At the top of its stroke a lift carriage of about 1 kg, moving at 30 mm/s, must be stopped softly if its home switch fails.
- Two bumpers share the stop, one on each 8 mm guide rod, between the carriage's flat top and the cap above.
- The drive can push with 150 N. At 30 mm/s its motor turns at 3,600 rpm and its lead screw at 1,200.
- The home switch hangs 10 mm below the cap. Its target stands 26.5 mm above the carriage and trips it from 5 mm away. The switch must trip before the bumpers meet, and the target must never touch it.
- The column's wall is 15.8 mm from the rod's axis.
- The bumper must stay up by itself.
- 2,800 a year.

Target and switch would touch with 36.5 between carriage and cap, and the switch trips at 41.5. A length of 39 lies midway: the switch has tripped 2.5 earlier, and 2.5 is left before contact.

The stop must then be stiff enough not to use that up. A TPU tube of 95 Shore A, 14 outside and 7.8 inside, has 106 mm² of section, so 75 N on each is only 0.7 MPa. I estimate 0.6 mm of squash at a steady 150 N, which leaves 1.9.

But the motor and screw must stop too. With a rotor of about 24 g cm² they hold some 0.2 J, of which the screw's friction lets about 30%, or 60 N mm, reach the bumpers. If the drive goes on pushing with 150 N, the pair at about 240 N/mm gives 1.6 (120 × 1.57² = 150 × 1.57 + 60), which leaves 0.9. A tube 3 Shore softer, within the usual tolerance, makes that 150 N/mm and 2.3 (75 × 2.34² = 150 × 2.34 + 60), which leaves only 0.2; this is to be tested. A grade of 92 Shore A would bear the steady push as well, but at its own softest it would give about 3.2: the target would then strike the switch, 0.7 too far.

The bore is 0.2 under the rod, so the tube grips and stays at the top without a fastener. Cutting tube to length needs no mould.

The part in CadQuery (millimetres):

```python
"""Bumper."""

import cadquery as cq

TOP_Z = 796
OVERTRAVEL = 14  # from the carriage's raised position up to the bumpers
CARRIAGE_Z, CARRIAGE_T = 718, 25
CARRIAGE_TOP = CARRIAGE_Z + CARRIAGE_T

BUMPER_D, BUMPER_BORE, BUMPER_L = 14, 7.8, TOP_Z - CARRIAGE_TOP - OVERTRAVEL  # 95 Shore A: the pair bears 240 N/mm

result = cq.Workplane("XY").circle(BUMPER_D / 2).circle(BUMPER_BORE / 2).extrude(BUMPER_L)
```
